When the lid of a heated shaker is shut, two posts inside it come down on the housing's deck. Each needs a soft end.

- The post is 9 mm across at its end, with a blind hole of 5.6 mm that narrows by 0.6 degrees a side and is more than 20 mm deep.
- Shut, the post's end stops 3 mm above the deck.
- At rest each post bears about 3 N. A hand shutting the lid adds some 10 N, and now and then the lid drops the last few centimetres.
- Between the post's end and the deck, nothing else stands within 10 mm of the post's axis.
- It must go in by hand without glue, stay in when the lid is lifted, and be replaceable.
- The air inside may reach 70 C, and the deck is wiped with 70% ethanol. It mustn't stick to the deck or mark it.
- Yearly need: 4,000.

Heat, ethanol and a pale deck that must not be marked all point to silicone. It is pressed in a two-part mould.

The head is a disc 12 mm across and 3 mm high, which fills the gap and covers the post's 9 mm end all round. Its lower edge is rounded by 1 mm. A shallow conical hollow in the underside, 5.5 mm wide and 2 mm deep, makes the middle softer and reduces the area that touches the deck. With a closed rim, though, it could act as a sucker on a smooth, wet deck: with all its air pressed out it would hold with 24 mm2 x 0.1 N/mm2 = 2.4 N, and the buffer mustn't stick. So a groove 1 mm wide and 1 mm deep runs straight across the underside, from edge to edge, and lets air into the hollow.

A stem of 5.8 mm, 8.5 mm long with its tip, goes into the post's 5.6 mm hole. Two barbs on it are 6.5 mm across at their lower edge and taper toward the tip. They fold as the stem is pushed in and grip when it is pulled, so no glue is needed and a worn buffer can still be drawn out. The undercut is only about 0.4 mm a side, and soft silicone leaves the mould over it without a slide.

CAD program (build123d, mm):

```python
"""Buffer."""

from build123d import *

POST_BORE = 5.6
BUFFER_D = 12
BUFFER_H = 3
UP = (Align.CENTER, Align.CENTER, Align.MIN)

with BuildPart() as buffer:
    Cylinder(BUFFER_D / 2, BUFFER_H, align=UP)
    fillet(buffer.edges().group_by(Axis.Z)[0], 1)
    Cylinder(POST_BORE / 2 + 0.1, BUFFER_H + 6, align=UP)
    with Locations((0, 0, BUFFER_H + 3), (0, 0, BUFFER_H + 6)):  # barbs on the stem
        Cone(POST_BORE / 2 + 0.45, POST_BORE / 2 - 0.2, 2.5, align=UP)
    Cone(2.75, 1.5, 2, align=UP, mode=Mode.SUBTRACT)
    Box(1, BUFFER_D + 2, 1, align=UP, mode=Mode.SUBTRACT)  # groove that lets air into the hollow

result = buffer.part
```
